- This link bends on axis J5 in the forearm's fork and holds the tool's drive. 300 a year, dry indoor use.
- Datum: where J5 (y, drive side positive) crosses the tool axis z.
- Fork faces at y ±42.5. The fork's root comes within 45 mm of J5; travel ±113°, where the flanks land on a bumper in the root, flat Ø40, 52 mm from J5.
- Drive side: reducer hub Ø31 at y 31, six M4 on Ø23, nose Ø56 to y 34.
- Cable side: bearing Ø52 x 7, outer ring fixed, y −34 to −41. The wires enter through it.
- Front: a plate seats at z 70 with a spigot Ø70 x 6 and four M4 at x, y ±30. Behind it hangs a motor, 40 mm frame, Ø53 over its corners, ending at z −24 in an Ø36 encoder. Its plug pod, 24 mm wide, stands out to y −29 at z 38 to 54.
- An M4 earth screw is needed inside.
- A zero groove on the drive side lines up with the fork's when the tool axis lies along the forearm.
- Load: 1 kg at z 106; peak 18 N m at J5.

The motor sets the inside and the fork sets the outside. The encoder's far corner lies √(24² + 18²) = 30 mm from the centre, so a room rounded to 33.5 mm clears it. The plug pod reaches 31 mm from the tool axis, which also clears. A body of 40 mm radius then has a 6.5 mm wall, and its round back swings at least 5 mm clear of the fork's root. Flanks 40 mm from the axis meet the bumper's edge at 113°, as 52 cos 23° − 20 sin 23° = 40 mm.

The four plate screws lie 42 mm from the tool axis, outside that body, so I draw the outline out to four corners round them. This keeps the flanks slim between the corners.

The side bosses end at y ±41, 1.5 mm inside the fork. The drive side keeps a 6 mm wall under the hub's screws, and the other side has a press seat for the bearing. An inside lug at z 52 takes the earth screw.

I sand cast it in A356 on one core. The front bore and both side seats are milled afterwards, because the tool's accuracy depends on them.

The model, in CadQuery:

```python
"""Wrist."""

import math
import cadquery as cq

CAST_FILLET = 2.2
WRIST_R, WRIST_FACE, WRIST_BOSS_R, WRIST_TOP = 40, 41, 33, 70
NOSE_SCREW = 30
NOSE_THICK = 6
CORNER_R = 4
CUP_BODY, CUP_NOSE, CUP_HUB, CUP_HUB_CIRCLE = 56, 23, 31, 23
PILOT = 2
BEARING_OUTSIDE, BEARING_WIDTH = 52, 7
BEARING_PRESS = 0.02
J5_SEAT = 54
J5_WALL = 6
J5_OUT = J5_SEAT - CUP_NOSE
NOSE_PILOT, SPOT_STOCK = 6, 1.5
M4, M4_PITCH, M4_CLEARANCE = 4, 0.7, 4.5
WASHER_M4, SPRING_M4 = 0.8, 0.9
EARTH_X, EARTH_Z = 26.5, 52
LEAD_IN = 0.5
WRIST_BORE = 70
MARK_WIDTH = 1.6


def far(y):
    """A face at that y which looks toward the drive side."""
    return cq.Plane((0, y, 0), (-1, 0, 0), (0, 1, 0))


def near(y):
    """A face at -y which looks toward the cable side."""
    return cq.Plane((0, -y, 0), (1, 0, 0), (0, -1, 0))


def level(z, x=0, y=0):
    """A face at that z which looks up."""
    return cq.Plane((x, y, z), (1, 0, 0), (0, 0, 1))


def turned(at, profile):
    """A solid of revolution about the normal of a face from (radius, height) points."""
    body = cq.Workplane("XZ").polyline(profile).close().revolve(360, (0, 0, 0), (0, 1, 0))
    return cq.Workplane(obj=body.val().moved(at.location))


def post(at, diameter, length):
    """A cylinder that starts at a face and runs into the piece behind it."""
    return cq.Workplane(at).circle(diameter / 2).extrude(-length)


def seat(at, diameter, depth, fit=False):
    """A round pocket; a fit gets a lead-in."""
    r = diameter / 2
    mouth = [(r, -LEAD_IN), (r + LEAD_IN, 0)] if fit else [(r, 0)]
    return turned(at, [(0, 0), (0, -depth), (r, -depth), *mouth])


def tapped(at, length, grip):
    """An M4 thread, with the drill's run-out under it."""
    major, minor = M4 / 2, (M4 - M4_PITCH) / 2
    depth = round(length - grip + 1, 1)
    drilled = -depth - 3 * M4_PITCH
    return turned(at, [(0, 0.3), (0, drilled - 0.36 * minor), (minor, drilled), (minor, -depth), (major, -depth), (major, 0.3)])


def wrist_quarter():
    """The ends of the two flanks that run tangent to one corner of the outline."""
    side_r = WRIST_R - 4
    dx, dy = NOSE_SCREW, NOSE_SCREW - 4
    lean = math.atan2(dy, dx) + math.acos((side_r - CORNER_R) / math.hypot(dx, dy))
    nx, ny = math.cos(lean), math.sin(lean)
    a, b = side_r * nx, 4 + side_r * ny
    c, d = NOSE_SCREW + CORNER_R * nx, NOSE_SCREW + CORNER_R * ny
    return [(b, a), (d, c), (c, d), (a, b)]


def wrist_skin():
    """A round body drawn out to four corners for the nose screws."""
    side_r = WRIST_R - 4
    quarter = wrist_quarter()
    outline = cq.Workplane("XY").moveTo(*quarter[0])
    for _ in range(4):
        outline = outline.lineTo(*quarter[1]).radiusArc(quarter[2], -CORNER_R).lineTo(*quarter[3])
        quarter = [(-y, x) for x, y in quarter]
        outline = outline.radiusArc(quarter[0], -side_r)
    body = outline.close().extrude(WRIST_TOP)

    upper = wrist_quarter()
    lower = [(x, -y) for x, y in reversed(upper)]
    round_end = (
        cq.Workplane("XY")
        .moveTo(0, -WRIST_R)
        .radiusArc(lower[0], -side_r)
        .lineTo(*lower[1])
        .radiusArc(lower[2], -CORNER_R)
        .lineTo(*lower[3])
        .radiusArc(upper[0], -side_r)
        .lineTo(*upper[1])
        .radiusArc(upper[2], -CORNER_R)
        .lineTo(*upper[3])
        .radiusArc((0, WRIST_R), -side_r)
        .close()
        .revolve(180, (0, 0, 0), (0, 1, 0))
    )
    boss = cq.Workplane(far(0)).cylinder(2 * WRIST_FACE, WRIST_BOSS_R)

    def at_boss_root(edge):
        return all(
            abs(math.hypot(p.x, p.z) - WRIST_BOSS_R) < 0.01 and abs(p.y) < WRIST_FACE - 0.5
            for p in edge.positions([0, 0.5, 1])
        )

    return body.union(round_end).union(boss).edges().filter(at_boss_root).fillet(CAST_FILLET)


def wrist_room():
    radius = WRIST_BORE / 2 - 1.5
    return (
        cq.Workplane("XZ")
        .moveTo(0, -radius)
        .radiusArc((radius, 0), -radius)
        .lineTo(radius, WRIST_TOP)
        .lineTo(0, WRIST_TOP)
        .close()
        .revolve(360, (0, 0, 0), (0, 1, 0))
        .cut(post(far(WRIST_FACE), 2 * WRIST_BOSS_R + 2, 12.5))
        .cut(post(far(J5_OUT), 41, J5_WALL + 2))
        .cut(post(near(WRIST_FACE), BEARING_OUTSIDE + 10, 10))
        .cut(cq.Workplane(level(EARTH_Z, EARTH_X + 5)).slot2D(10 + 9, 9).extrude(-14))
        .cut(post(level(EARTH_Z + SPOT_STOCK, EARTH_X), 9, SPOT_STOCK))
    )


wrist = wrist_skin().cut(wrist_room())

# nose pilot
wrist = wrist.cut(seat(level(WRIST_TOP), WRIST_BORE, NOSE_PILOT + 1, True))

# room for the reducer's nose, and the pilot for its output
wrist = wrist.cut(seat(far(WRIST_FACE), CUP_BODY + 2, WRIST_FACE - J5_OUT - PILOT))
wrist = wrist.cut(seat(far(J5_OUT + PILOT), CUP_HUB, PILOT, True))
wrist = wrist.cut(post(far(J5_OUT - J5_WALL), 33, 2))

# bearing seat and its shoulder
wrist = wrist.cut(seat(near(WRIST_FACE), BEARING_OUTSIDE - BEARING_PRESS, BEARING_WIDTH, True))
wrist = wrist.cut(seat(near(WRIST_FACE - BEARING_WIDTH), 48, 12))

# earth pad
wrist = wrist.cut(seat(level(EARTH_Z + SPOT_STOCK, EARTH_X), 12, SPOT_STOCK))

# threads
for x, y in ((1, 1), (-1, 1), (-1, -1), (1, -1)):
    wrist = wrist.cut(tapped(level(WRIST_TOP, x * NOSE_SCREW, y * NOSE_SCREW), 14, NOSE_THICK + SPRING_M4))
wrist = wrist.cut(tapped(level(EARTH_Z, EARTH_X), 10, WASHER_M4 + SPRING_M4))

# clearance holes for the output screws
wrist = wrist.cut(
    cq.Workplane(far(J5_OUT))
    .polarArray(CUP_HUB_CIRCLE / 2, 0, 360, 6)
    .circle(M4_CLEARANCE / 2)
    .extrude(-J5_WALL)
)

# zero mark
wrist = wrist.cut(cq.Workplane(far(WRIST_R)).center(0, 46).slot2D(14, MARK_WIDTH, 90).extrude(-1))

result = wrist
```
